Under the painted plastic rear deck of a patrol robot lies a flat 40 × 20 mm radio aerial. A low raised pad on top should mark the spot and keep labels and metal objects off it, without weakening the signal. The deck there is gently crowned: over 60 mm it rises about 15 mm towards the front, and over 52 mm it falls 5 to 7 mm towards the outside. The pad must follow that surface and look like part of the deck, stand no more than 4 mm proud, and survive wiping and cleaning agents. One is fitted on this side of each robot, 100 a year.

The pad has to let radio waves through and match a surface that curves both ways. ABS does the first, and takes the same paint as the deck. Printing does the second without a tool, since neither face is flat enough to cut from sheet.

It covers 52 × 60 mm with 6 mm corners, so the 40 × 20 mm aerial lies well inside it. The underside copies the deck with 0.2 mm left for adhesive. The top is the same surface, 3 mm above the deck, which makes the pad 2.8 mm thick measured straight up, or 2.6 to 2.7 mm square to its sloping faces, and keeps its edge low.

I print it standing on its edge in 0.12 mm layers. Lying flat, the shallow slopes would come out as broad steps that show through paint.

CAD program (build123d, mm):

```python
"""Right aerial cover, drawn where it sits on the robot: +x is outward to the robot's right, +y forward and +z up,
from an origin on the floor, midway between the drive wheels."""

import math
from functools import cache
from build123d import *

UP = Vector(0, 0, 1)
FAR = 700  # beyond every face of the robot's body, though not of its mast
GLUE = 0.2  # bond line


def outline(points, plane=Plane.XY):
    """A face through corners (u, v) or (u, v, radius)."""
    with BuildSketch(plane) as sketch:
        Polygon(*[p[:2] for p in points], align=None)
        for u, v, radius in [p for p in points if len(p) > 2]:
            fillet(sketch.vertices().sort_by_distance((u, v, 0))[0], radius)
    return sketch.sketch


def window(u0, u1, v0, v1, radius, plane=Plane.XY):
    return outline([(u, v, radius) if radius else (u, v) for u, v in ((u0, v0), (u1, v0), (u1, v1), (u0, v1))], plane)


LIDAR_Y = 95
HULL = [(60, 194, -428, 234, -408, 238, 232, 246, 170, 293),
        (150, 203, -438, 253, -417, 259, 258, 250, 178, 301),
        (235, 205, -441, 261, -419, 276, 272, 246, 180, 304),
        (300, 194, -433, 254, -413, 267, 263, 220, 174, 292),
        (370, 176, -421, 241, -404, 249, 248, 182, 164, 266),
        (440, 162, -405, 231, -392, 240, 241, 148, 156, 236),
        (560, 138, -375, 216, -366, 228, 229, 95, 140, 185)]
CROWN = [(-440, 458, 13), (-395, 480, 15), (-345, 498, 19), (-280, 510, 24), (-215, 516, 27), (-60, 517, 34), (100, 508, 35), (200, 490, 32), (310, 450, 32)]
SHOULDER_X = 235
HUMP_Z, HUMP_TOP_R, HUMP_FOOT_R, HUMP_TAIL = 528, 75, 160, 0.8
PAD = (155, 207, -382, -322, 6)
PAD_H = 3


def blend(rows, t):
    """The row at t on smooth curves through the given rows."""
    k = max(i for i in range(len(rows) - 1) if rows[i][0] <= t or i == 0)
    rates = [[(q - p) / (b[0] - a[0]) for p, q in zip(a, b)] for a, b in zip(rows, rows[1:])]
    slopes = [rates[0], *([(p + q) / 2 for p, q in zip(a, b)] for a, b in zip(rates, rates[1:])), rates[-1]]
    h = rows[k + 1][0] - rows[k][0]
    s = (t - rows[k][0]) / h
    return [(1 + 2 * s) * (1 - s) ** 2 * a + s * (1 - s) ** 2 * h * p + s * s * (3 - 2 * s) * b + s * s * (s - 1) * h * q
            for a, b, p, q in zip(rows[k], rows[k + 1], slopes[k], slopes[k + 1])]


def deck_z(x, y):
    _, z, fall = blend(CROWN, y)
    z -= fall * (x / SHOULDER_X) ** 2
    r = math.hypot(x, (y - LIDAR_Y) * (1 if y > LIDAR_Y else HUMP_TAIL))
    s = min(max((HUMP_FOOT_R - r) / (HUMP_FOOT_R - HUMP_TOP_R), 0), 1)
    return z + (HUMP_Z - z) * s * s * (3 - 2 * s)


def deck_normal(x, y):
    return Vector(deck_z(x - 1, y) - deck_z(x + 1, y), deck_z(x, y - 1) - deck_z(x, y + 1), 2).normalized()


@cache
def sky(inset=0):
    """All that lies above the deck's crown and the lidar's hump."""
    sections = []
    for y in range(CROWN[0][0], CROWN[-1][0] + 1, 25):
        crown = [Vector(x, y, deck_z(x, y) - inset / deck_normal(x, y).Z) for x in range(-300, 301, 25)]
        frame = [crown[-1], Vector(crown[-1].X, y, 2 * FAR), Vector(crown[0].X, y, 2 * FAR), crown[0]]
        sections.append(Face(Wire([Edge.make_spline(crown, parameters=list(range(len(crown)))), *map(Edge.make_line, frame, frame[1:])])))
    with BuildPart() as above:
        loft(sections)
    return above.part


@cache
def make_right_aerial_cover():
    with BuildPart() as cover:
        extrude(window(*PAD, Plane.XY.offset(HULL[5][0])), HUMP_Z - HULL[5][0], UP)
        add(sky(0).moved(Pos(0, 0, GLUE)), mode=Mode.INTERSECT, clean=False)
        add(sky(0).moved(Pos(0, 0, PAD_H)), mode=Mode.SUBTRACT, clean=False)
    return cover.part


result = make_right_aerial_cover()
```
